In an air-driven rotary actuator, a rack turns this hollow output. All positions are along its axis from the rack's mid-plane.

- Rack: module 2, 20 degrees, 20 mm wide, pitch line 33 mm from the axis. Backlash about 0.12 mm, shared with the rack.
- Bearings 50 x 72 x 12: inner faces at 18 (front) and 15.5 (rear). The inner rings are 56.9 mm outside.
- Lip seals for a 48 mm shaft, between 31 and 39 on both sides; flange faces at 42.5.
- It goes in through the 72 mm bearing bore.
- The machine's shaft: spline DIN 5482, 40 x 36, from either side or right through.
- Loads: 35 N m; 2,100 N across the front end.
- The fitter must see mid-swing from the rear.
- 800 a year, greased, -20 to 80 C.

A 33 mm pitch radius at module 2 makes 33 teeth. Their tips are 70 mm across and pass the 72 mm bore. The teeth are 22 wide, 1 mm past the rack on each side, and thinned by 0.06 for half the backlash.

I use 42CrMo4: turned, hobbed and broached soft, then the teeth are hardened and the journals and seal lands ground. A relief 49 mm across beside each shoulder lets the wheel run out. It leaves 4.5 mm of wall round the spline, where 35 N m makes only 2.7 MPa of shear and the side load about 5.5 MPa of bending.

The 55 mm shoulders back the inner rings. The 48 mm hubs let each bearing slide freely up to a 1 mm lead-in before it presses on, and end flush with the flanges.

A drilled dot on the rear hub face, in line with one gear tooth and one spline gap, shows mid-swing when it is at the top.

The part in CadQuery (millimetres):

```python
"""Pinion."""

import cadquery as cq
from math import acos, cos, degrees, pi, radians, sin, tan

EDGE = 0.5  # chamfer on edges
JIG_DRILL_POINT = 118  # angle at the bottom of the mark
MODULE = 2
TEETH = 33
PRESSURE_ANGLE = 20
THINNING = 0.06  # off the teeth of both rack and pinion
GEAR_WIDTH = 22
PITCH_R = MODULE * TEETH / 2
TIP_D = MODULE * (TEETH + 2)
ROOT_D = MODULE * (TEETH - 2.5)
TOOTH_PITCH = pi * MODULE
HOUSING_D = 75
BEARING_BORE = 50
BEARING_W = 12
BEARING_Y = 18  # inner face of the front bearing, which abuts its flange
SPRING_FITTED = 2.5
BEARING_SEATS = (BEARING_Y, BEARING_Y - SPRING_FITTED)  # front, rear
JOURNAL_D = BEARING_BORE + 0.01  # k6
SHOULDER_D, SHOULDER_FILLET, JOURNAL_LEAD = 55, 1.5, 1
JOURNAL_RELIEF = dict(root=BEARING_BORE - 1, width=2, r=0.5)  # run-out for the grinding wheel
HUB_D = 48
FLANGE_PROUD = 5
HUB_Y = HOUSING_D / 2 + FLANGE_PROUD
SPLINE_MAJOR, SPLINE_MINOR, SPLINE_TEETH, SPLINE_MODULE, SPLINE_GAP, SPLINE_ANGLE = 40, 36, 20, 1.9, 3.04, 30
SPLINE_MOUTH_D = 41  # the spline runs right through, and the rear flange repeats the front one
MARK_D, MARK_DEPTH, MARK_R = 1.2, 0.5, 22


def point_length(d, angle):
    return d / 2 / tan(radians(angle / 2))


def polar(r, angle):
    return r * cos(radians(angle)), r * sin(radians(angle))


def involute_flank(pitch_r, thickness, pressure_angle, radii):
    """(radius, angle from the tooth's middle) along an involute flank."""
    def involute(a):
        return tan(a) - a

    base = pitch_r * cos(radians(pressure_angle))
    start = thickness / 2 / pitch_r + involute(radians(pressure_angle))
    return [(r, degrees(start - involute(acos(min(base / r, 1))))) for r in radii]


def toothed(sketch, flank, count):
    """Draw an outline with count teeth, the first on +y; the flank runs from root to tip."""
    (root, foot), (tip, _) = flank[0], flank[-1]
    step = 360 / count
    sketch = sketch.moveTo(*polar(root, 90 - foot))
    for k in range(count):
        middle = 90 + step * k
        rising = [polar(r, middle - a) for r, a in flank]
        falling = [polar(r, middle + a) for r, a in flank[::-1]]
        sketch = (
            sketch.spline(rising[1:], includeCurrent=True)
            .threePointArc(polar(tip, middle), falling[0])
            .spline(falling[1:], includeCurrent=True)
            .threePointArc(polar(root, middle + step / 2), polar(root, middle + step - foot))
        )
    return sketch.close()


GEAR_FLANK = involute_flank(PITCH_R, TOOTH_PITCH / 2 - THINNING, PRESSURE_ANGLE, [(ROOT_D + (TIP_D - ROOT_D) * k / 8) / 2 for k in range(9)])
SPLINE_FLANK = involute_flank(SPLINE_MODULE * SPLINE_TEETH / 2, SPLINE_GAP, SPLINE_ANGLE, [(SPLINE_MINOR + (SPLINE_MAJOR - SPLINE_MINOR) * k / 3) / 2 for k in range(4)])


def pinion_end(seat):
    """(radius, z) from the bore, past the hub's face and the bearing's shoulder at seat, to the teeth."""
    bore_r, mouth_r = (SPLINE_MINOR - 1) / 2, SPLINE_MOUTH_D / 2
    journal_end = seat + BEARING_W
    return [
        (bore_r, HUB_Y - (mouth_r - bore_r)),
        (mouth_r, HUB_Y),
        (HUB_D / 2 - EDGE, HUB_Y),
        (HUB_D / 2, HUB_Y - EDGE),
        (HUB_D / 2, journal_end + JOURNAL_LEAD),
        (JOURNAL_D / 2, journal_end),
        (JOURNAL_D / 2, seat),
        (SHOULDER_D / 2, seat),
        (SHOULDER_D / 2, GEAR_WIDTH / 2),
        (TIP_D / 2 - EDGE, GEAR_WIDTH / 2),
        (TIP_D / 2, GEAR_WIDTH / 2 - EDGE),
    ]


front, rear = (pinion_end(seat) for seat in BEARING_SEATS)
pinion = (
    cq.Workplane("XZ")
    .polyline(front + [(r, -z) for r, z in rear[::-1]])
    .close()
    .revolve(360, (0, 0, 0), (0, 1, 0))
)

# fillets where the shoulders meet the gear
pinion = (
    pinion.edges("%CIRCLE")
    .filter(lambda e: abs(e.Center().z) < GEAR_WIDTH / 2 + 0.1 and e.radius() < SHOULDER_D / 2 + 0.1)
    .fillet(SHOULDER_FILLET)
)

for side, seat in zip((1, -1), BEARING_SEATS):
    relief = (
        cq.Workplane("XY", origin=(0, 0, side * seat))
        .circle(SHOULDER_D / 2)
        .circle(JOURNAL_RELIEF["root"] / 2)
        .extrude(side * JOURNAL_RELIEF["width"])
        .edges("%CIRCLE")
        .edges(cq.selectors.RadiusNthSelector(0))
        .fillet(JOURNAL_RELIEF["r"])
    )
    pinion = pinion.cut(relief)

gaps = toothed(
    cq.Workplane("XY").circle(TIP_D / 2 + 1),
    [*GEAR_FLANK[:-1], (TIP_D / 2 + 0.01, GEAR_FLANK[-1][1])],
    TEETH,
).extrude(GEAR_WIDTH / 2 + 1, both=True)
pinion = pinion.cut(gaps)

spline = toothed(cq.Workplane("XY"), SPLINE_FLANK, SPLINE_TEETH).extrude(HUB_Y, both=True)
pinion = pinion.cut(spline)

mark = (
    cq.Workplane("XZ", origin=(0, MARK_R, -HUB_Y))
    .polyline([
        (0, 0),
        (MARK_D / 2, 0),
        (MARK_D / 2, MARK_DEPTH),
        (0, MARK_DEPTH + point_length(MARK_D, JIG_DRILL_POINT)),
    ])
    .close()
    .revolve(360, (0, 0, 0), (0, 1, 0))
)
pinion = pinion.cut(mark)

result = pinion
```
